Please design the adjustable inner race for a pedal's outer bearing. Turning it on the spindle takes up the play, and a washer and nut then lock it.

The datum is the plane of the ball centres, positive toward the pedal's outer end, in mm.
- Balls: 13 of 3.175 on a 14.25 circle, touching at about 45°. The race must stop the pedal sliding off outward.
- Cup round the balls: bore 17.5, mouth at +4. Its floor is at −1.6, with a 12.5 hole.
- Beyond the cup the bore is 20.3. The tool comes in that way, from the outer end.
- Spindle thread: 7.94 × 0.98, from −4 to +16. The washer and nut need the last 7.5 of it.

The row carries 850 N across the axis at worst. It runs in grease, and some damp may get in. Yearly need: 300,000.

Rolling balls need a hard surface, while the threaded core should stay tough. That points to 16MnCr5, cold formed, tapped, case-hardened to about 60 HRC, ground in the track and blackened.

The track's radius is 1.72 mm against the ball's 1.59, close enough to spread the contact. It runs from an 11 mm core, just inside the balls, out to a 16 mm flange. The flange clears the cup's bore by 0.75 mm all round.

A nose 1.3 mm long continues past the track, so the thread runs the full 9 mm of the piece and still stops short of the cup's floor.

The hexagon is 13 mm across flats and 3.5 mm long, formed in the die. Its corners measure 15 mm, which leaves 2.6 mm a side in the bore for a socket's wall. The outer face ends at +7.7 mm, so the washer and nut have their length of thread.

The part in CadQuery (millimetres):

```python
"""Cone. The origin lies in the shoulder of its ball track, at +1.65 from the plane of the ball centres.
z points away from the pedal's outer end, against the brief's datum."""

import math

import cadquery as cq

TRACK_R, LAND_D = 1.72, 16
SHANK_D = 11
TIP_D = 7.94
CONE_NOSE, CONE_FLANGE, CONE_AF, CONE_HEX = 1.3, 2.5, 13, 3.5
TRACK_CENTRE = SHANK_D / 2 + TRACK_R
TRACK_MID = TRACK_R * math.sqrt(0.5)

hexagon = (
    cq.Workplane("XY", origin=(0, 0, -CONE_FLANGE))
    .polygon(6, CONE_AF / math.cos(math.pi / 6))
    .extrude(-CONE_HEX)
)

cone = (
    cq.Workplane("XZ")
    .moveTo(TRACK_CENTRE, 0)
    .threePointArc((TRACK_CENTRE - TRACK_MID, TRACK_R - TRACK_MID), (SHANK_D / 2, TRACK_R))
    .lineTo(SHANK_D / 2, TRACK_R + CONE_NOSE)
    .lineTo(0, TRACK_R + CONE_NOSE)
    .lineTo(0, -CONE_FLANGE)
    .lineTo(LAND_D / 2, -CONE_FLANGE)
    .lineTo(LAND_D / 2, 0)
    .close()
    .revolve(360, (0, 0), (0, 1))
    .union(hexagon)
    .faces("<Z")
    .workplane()
    .hole(TIP_D)
)

result = cone
```
